Design the floor of a 58-litre oil tank that sits on a crawler's deck. With the tank's front inner corner as datum, its welded walls enclose 307 mm across and 876 mm back, over their outer faces. Four M8 hold-down screws stand outside the walls, at 28 and 282 mm across, 10 mm ahead of the front wall and 10 mm behind the rear one. A track runs beneath everything beyond 127 mm across, and oil has to drain clear of it through an M18 x 1.5 plug. The oil may reach 0.35 bar over the water before a valve opens. The outside stands in fresh water. One tank goes on each of 50 machines a year.

The floor is also the tank's mounting flange, so one plate reaches beyond the walls: 313 x 920 mm, with 20 mm in front and 24 behind for the screws. It stands out 6 mm along the outer side, as a ledge for the weld, and ends flush with the inner wall.

I use 6.35 mm 304, cut by laser. Between the walls it spans 297 mm. At 0.35 bar the stress at its edges is about 0.5 x 0.035 x 297² / 6.35² = 38 MPa, well under the yield of 205.

The screw holes are 9 mm, which gives M8 some freedom after welding has pulled the tank.

The drain lies 52 mm across and 810 back, 66 mm clear of the track at its rim. Its thread is tapped straight into the plate, so there is no boss inside to hold back the last of the oil.

The model, in FreeCAD:

```python
"""Tank base. x runs outward from the crawler's middle, y to the rear, and z up from the plate's underside. The tank's front inner corner lies at x = 238, y = -510."""

import FreeCAD as App
import Part
from FreeCAD import Vector

T6 = 6.35
CLEAR = {3: 3.4, 4: 4.5, 5: 5.5, 6: 6.6, 8: 9, 10: 11, 12: 13.5, 16: 17}
DECK_FRONT = -530
TANK_IN = 238
TANK_OUT = 545
TANK_FRONT = -510
TANK_TAIL = 366
TANK_BOLTS = [(x, y) for y in (TANK_FRONT - 10, TANK_TAIL + 10) for x in (266, 520)]
TANK_DRAIN = (290, 300)


def area(u0, u1, v0, v1, radius, height):
    plate = Part.makeBox(u1 - u0, v1 - v0, height, Vector(u0, v0, 0))
    corners = [e for e in plate.Edges if e.BoundBox.ZLength > height / 2]
    return plate.makeFillet(radius, corners)


def holes(d, places, height):
    return [Part.makeCylinder(d / 2, height + 2, Vector(x, y, -1)) for x, y in places]


def make_tank_base():
    part = area(TANK_IN, TANK_OUT + 6, DECK_FRONT, TANK_TAIL + 24, 2, T6)
    part = part.cut(holes(CLEAR[8], TANK_BOLTS, T6))
    part = part.cut(holes(18, [TANK_DRAIN], T6))
    return part


result = make_tank_base()
Part.show(result)
```
